A toy quadcopter has a bright ABS shell with four round propeller guards. Each guard needs a dark edge on top that keeps its colour when scuffed on walls and floors. Four per aircraft make 800,000 a year.

Datum: guard centre, on the floor of the groove that takes the part; x points outward, mm.

- Groove: mean radius 39.6, 2.6 wide, 0.4 deep.
- Holes through the groove's floor: 1.35 across, on radius 39.6 at 0°, 120° and 240°; the floor is 0.7 thick and free below.
- Key standing in the groove at 180°: round, 2.1 across at its top and 0.8 high, with a bar 1.5 wide and 0.3 high across the groove.
- The part must not shift or turn, and must go in one way only.
- It need not come out again.

Paint would wear off at just the edge that gets scuffed, so the dark edge is a piece of its own, moulded in black ABS. ABS also cements well to the ABS shell.

The ring is 2.4 mm wide, which leaves about 0.1 mm each side in the groove. It is 0.8 mm thick: half lies in the groove and half stands proud, with the top edges rounded to 0.3 mm.

Three pegs, 1.1 mm at the tip and 1.1 mm long, drop through the holes, hold the ring on centre and give the cement more to grip. The ring is split at the key by a gap 1.8 mm wide, opened to 2.4 mm round in the middle. That leaves 0.1 to 0.15 mm round the key and allows one position only.

CAD program (OpenSCAD, mm):

```openscad
// Guard ring.

$fn = 96;

DRAFT = 1.0;      // degrees, on walls
PLAY = 0.15;      // between loose mouldings
GUARD_R = 39.6;
GUARD_W = 2.4;
GUARD_T = 0.8;
GUARD_PEG_D = 1.2;
GUARD_PEG_L = 1.1;
GUARD_PEGS = 3;
KEY_D = 2.1;

EDGE_R = 0.3;     // on the top edges
PEG_DRAFT = 2.5;  // degrees
eps = 0.01;

function lean(height, angle = DRAFT) = height * tan(angle);

// Half section of the ring: drafted walls, rounded at the top, sharp at the bottom.
module ring_profile() {
    inner = GUARD_R - GUARD_W / 2;
    outer = GUARD_R + GUARD_W / 2;
    below = 2 * EDGE_R;  // the lower rounding falls under z = 0 and is cut away

    intersection() {
        offset(r = EDGE_R, $fn = 48) offset(delta = -EDGE_R)
            polygon([
                [inner - lean(below), -below],
                [outer + lean(below), -below],
                [outer - lean(GUARD_T), GUARD_T],
                [inner + lean(GUARD_T), GUARD_T]
            ]);
        translate([inner - 1, 0]) square([GUARD_W + 2, GUARD_T + 1]);
    }
}

// A drafted peg hanging from z = 0; d is its size at the tip.
module peg(d, length, draft) {
    root_r = d / 2 + lean(length, draft);
    translate([0, 0, -length]) cylinder(h = length, r1 = d / 2, r2 = root_r);
    // root sunk into the ring
    cylinder(h = GUARD_T / 4, r = root_r);
}

// The gap for the key, open to both sides of the ring.
module key_gap() {
    height = GUARD_T + 2 * eps;
    translate([-GUARD_R, 0, -eps]) {
        cylinder(h = height, d = KEY_D + 2 * PLAY);
        translate([0, 0, height / 2])
            cube([2 * GUARD_W, KEY_D - 0.6 + 2 * PLAY, height], center = true);
    }
}

module guard_ring() {
    difference() {
        rotate_extrude($fn = 360) ring_profile();
        key_gap();
    }
    for (i = [0 : GUARD_PEGS - 1])
        rotate([0, 0, i * 360 / GUARD_PEGS])
            translate([GUARD_R, 0, 0])
                peg(GUARD_PEG_D - 0.1, GUARD_PEG_L, PEG_DRAFT);
}

guard_ring();
```
